A gate driver needs its own return from the emitter of each IGBT chip, free of load current. This conductor makes that link. Origin: the chip's centre, at the height of the copper it is soldered to.

It starts on the chip's emitter metal, 0.24 mm up, which ends at y 5.5. It finishes on a copper track that runs from y 10.5 to 12 at height 0. In between it crosses the gate track, y 8 to 9.5, also at height 0, and must not touch it: keep at least 0.5 mm. It lies in the lane x 4.5. The next conductor, 0.5 mm thick, is at x 3.5.

Only short gate-charging pulses flow. Gel covers it to 6.5 mm, and the temperature ranges from −40 to 150 °C. We need 800,000 a year, on silicon about 0.1 mm thick.

Silicon this thin suits ultrasonic bonding, so the link is aluminium wire, formed and cut in place. Gate pulses need little section. At 0.3 mm diameter the wire also stays 0.6 mm, sideways, from the lane of the heavy one.

The first foot is centred at y 4.8, close to the edge of the emitter metal, which keeps the span short. The second is centred on the track at y 11.25. Both are 0.8 mm long with the start of the bend, so they stay on their metal.

From foot to foot the wire spans 5.65 mm in a single loop about 1.5 mm high. The crossing decides that height: over the far edge of the gate track, where the wire is already coming down, about 0.7 mm remains beneath it. The bends have a radius of two wire diameters, 0.6 mm.

The model, in build123d:

```python
"""Sense bond.

The origin here lies at x 4.5, y 0, z 0.12 from the brief's: in the wire's lane, at the height of its centre line
on the track. The wire is drawn round, so it dips 0.03 below the surface at each foot; the real one is squashed flat there.
"""

from build123d import *

TILE_L = 37
GAP = 1
EMITTER_L = 5
COLLECTOR_L = 24
TRACK_L = 1.5
BACK_L = TILE_L - 2 * GAP
TILE_Y = (TILE_L + GAP) / 2
EMITTER_Y = TILE_Y - (BACK_L - EMITTER_L) / 2
COLLECTOR_Y = EMITTER_Y + GAP + (EMITTER_L + COLLECTOR_L) / 2
GATE_Y = COLLECTOR_Y + GAP + (COLLECTOR_L + TRACK_L) / 2
SENSE_Y = GATE_Y + GAP + TRACK_L
IGBT = 12
CHIP_T = 0.12
METAL_T = 0.02
CHIP_RIM = 0.5
GATE_PAD = 1.4
IGBT_Y = 24.5
GATE_PAD_Y = (IGBT - GATE_PAD) / 2 - CHIP_RIM
CHIP_SOLDER_T = 0.1
CHIP_H = CHIP_SOLDER_T + CHIP_T + METAL_T
FINE_D = 0.3
FINE_BOND_L = 0.8
LOOP_H = 1.6
BOND_BEND = 2  # bend radius in wire diameters


def bond_path(foot, *bonds):
    """Centre line (y, z) of a bond wire: a flat foot at each bond and a loop to the next."""
    path = []
    for y, z in bonds:
        if path:
            start, span = path[-1][0], y - foot / 2 - path[-1][0]
            path.append((start + span / 2, min(LOOP_H, span / 2)))
        path += [(y - foot / 2, z), (y + foot / 2, z)]
    return path


GATE_PATH, SENSE_PATH = (bond_path(FINE_BOND_L, (GATE_PAD_Y, CHIP_H), (y - IGBT_Y, 0)) for y in (GATE_Y, SENSE_Y))
path = SENSE_PATH
d = FINE_D

with BuildPart() as p:
    with BuildLine(Plane.YZ):
        FilletPolyline(path, radius=BOND_BEND * d)
    with BuildSketch(Plane((0, *path[0]), x_dir=(0, 0, 1), z_dir=(0, 1, 0))):
        Circle(d / 2)
    sweep()

result = p.part
```
